Two of these discs, held apart by posts, make one free-running wheel inside a robot's link track. Please design the disc; we need 20,000 a year.

Measure from the wheel's axis. The track's flat running face passes 15 mm away. A flanged ball bearing sits in each disc from the outer side: 8 mm outside diameter, 3 mm wide overall, including a flange 9.2 mm across and 0.6 thick. It must slide in by hand. Three hexagonal posts, 4.7 mm across flats and tapped M3, stand on a 16 mm circle at equal angles against the inner face. Guide lugs on the track pass between the discs.

Worst load is 32 N radially, possibly all on one disc. The wheel runs indoors, dry, at up to about 430 rpm. The whole robot has a tight mass limit.

At 20,000 a year a progressive die pays, so this is a flat disc pierced and blanked from 5052-H32 sheet, 30 mm across. The bearing's body behind its flange is 2.4 mm long; 2.5 mm sheet gives it about 2 mm of seat below the chamfer.

A punched hole is too rough and tapered for a sliding fit, so the seat is reamed to 8.01 mm in a jig. A 0.3 mm chamfer on the outer side lets the flange sit flat. Three 3.2 mm holes on the 16 mm circle take M3 screws into the posts.

Three arc windows, 3 mm wide, lie between the screws and take out nearly a fifth of the disc's area to save mass. They leave a continuous rim 2.7 mm deep to roll on the track. Between the windows and the seat the sheet stays whole. Three 2.5 mm holes there would leave webs of only 1.35 mm to the windows and 1.45 mm to the seat, where a pierced web needs about the sheet's own 2.5 mm or it may bulge or tear. They would save just 0.1 g a disc and do nothing else. Without them, every web is at least 2.2 mm. Tumbling removes the press burr.

The model, in CadQuery:

```python
"""Wheel disc."""

import math

import cadquery as cq

SHEET = 2.5
M3_CLEAR = 3.2
WHEEL_D = 30
WHEEL_PCD = 16
WHEEL_SLOT_R, WHEEL_SLOT_W, WHEEL_SLOT_ARC = 10.8, 3, 64
STANDOFFS = 3
BEARING_D = 8
BEARING_SEAT = BEARING_D + 0.01  # H7: the bearing slides in by hand
EDGE = 0.3


def polar(r, angle):
    return r * math.cos(math.radians(angle)), r * math.sin(math.radians(angle))


def piercing_tool(pcd, slot_r, slot_w, slot_arc):
    """Holes for the standoffs, and an arc window between each two."""
    piercing = (
        cq.Workplane("XY")
        .polarArray(pcd / 2, 0, 360, STANDOFFS)
        .circle(M3_CLEAR / 2)
        .extrude(SHEET)
    )
    inner, outer = slot_r - slot_w / 2, slot_r + slot_w / 2
    for k in range(STANDOFFS):
        middle = (k + 0.5) * 360 / STANDOFFS
        start, end = middle - slot_arc / 2, middle + slot_arc / 2
        window = (
            cq.Workplane("XY")
            .moveTo(*polar(inner, start))
            .threePointArc(polar(inner, middle), polar(inner, end))
            .tangentArcPoint(polar(outer, end), relative=False)
            .threePointArc(polar(outer, middle), polar(outer, start))
            .tangentArcPoint(polar(inner, start), relative=False)
            .close()
            .extrude(SHEET)
        )
        piercing = piercing.union(window)
    return piercing


piercing = piercing_tool(WHEEL_PCD, WHEEL_SLOT_R, WHEEL_SLOT_W, WHEEL_SLOT_ARC)
disc = (
    cq.Workplane("XY")
    .circle(WHEEL_D / 2)
    .extrude(SHEET)
    .faces(">Z")
    .workplane()
    .cskHole(BEARING_SEAT, BEARING_D + 2 * EDGE, 90)  # sliding seat of bearing MF84ZZ
    .cut(piercing)
)

result = disc
```
